A machine's lid is a flat aluminium sheet, 1.5 mm thick, 1,100 wide and 263 deep, held at any angle by four friction hinges of 0.7 N m each. Beside every hinge a stiffener must carry that friction to the front edge, where the hand pulls, so that the sheet doesn't bow. Measured on the lid's underside from the hinge pin, a support rail under the lid's front begins at 251; the hinge's leaf reaches 25 to each side of its own middle, and other parts begin 18 below the sheet. The lid is worked by hand, indoors, and 240 stiffeners are needed a year.

Without help, each hinge bends its quarter of the sheet, 275 mm wide with a second moment of only 77 mm⁴. Over 240 mm that gives ML²/3EI, about 2.5 mm, which feels loose in the hand.

A simple angle cures it. Its flat is 23 wide overall for the spot welds, and its lip is 14 deep, 4 mm clear of the parts below. The second moment is about 850 mm⁴, and the bow falls to about 0.2 mm.

At 240 long it can start 5 mm from the pin and end 6 mm short of the support rail. It fits beside the hinge's leaf without touching it.

I take the lid's own material and thickness, 1.5 mm 5052, because equal sheets spot weld best and can be powder coated together. A laser cut and one bend make it, with no holes.

CAD program (FreeCAD, mm):

```python
"""Lid rib. z = 0 is the lid's underside. The origin is the middle of the rib's length, 125 from the hinge pin and 40 to the side of the hinge's middle; the lip is on the hinge's side."""

import math

import FreeCAD as App
import Part
from FreeCAD import Vector

SHEET = 1.5
LID_RIB = (240, 20, 14)


def angle(length, flat, lip, t):
    """A stiffener that lies under z = 0, with its lip at the back."""
    x = -length / 2
    front = -flat / 2
    bend = flat / 2  # where the bend starts

    def point(y, z):
        return Vector(x, y, z)

    def on_bend(radius):
        """The middle of the square bend's arc."""
        d = radius * math.sqrt(0.5)
        return point(bend + d, -2 * t + d)

    # A square bend of inside radius t and its leg; the leg rises to lip from the sheet's outer face.
    profile = Part.Wire([
        Part.LineSegment(point(front, 0), point(bend, 0)).toShape(),
        Part.Arc(point(bend, 0), on_bend(2 * t), point(bend + 2 * t, -2 * t)).toShape(),
        Part.LineSegment(point(bend + 2 * t, -2 * t), point(bend + 2 * t, -lip)).toShape(),
        Part.LineSegment(point(bend + 2 * t, -lip), point(bend + t, -lip)).toShape(),
        Part.LineSegment(point(bend + t, -lip), point(bend + t, -2 * t)).toShape(),
        Part.Arc(point(bend + t, -2 * t), on_bend(t), point(bend, -t)).toShape(),
        Part.LineSegment(point(bend, -t), point(front, -t)).toShape(),
        Part.LineSegment(point(front, -t), point(front, 0)).toShape(),
    ])
    return Part.Face(profile).extrude(Vector(length, 0, 0))


result = angle(*LID_RIB, SHEET)
Part.show(result)
```
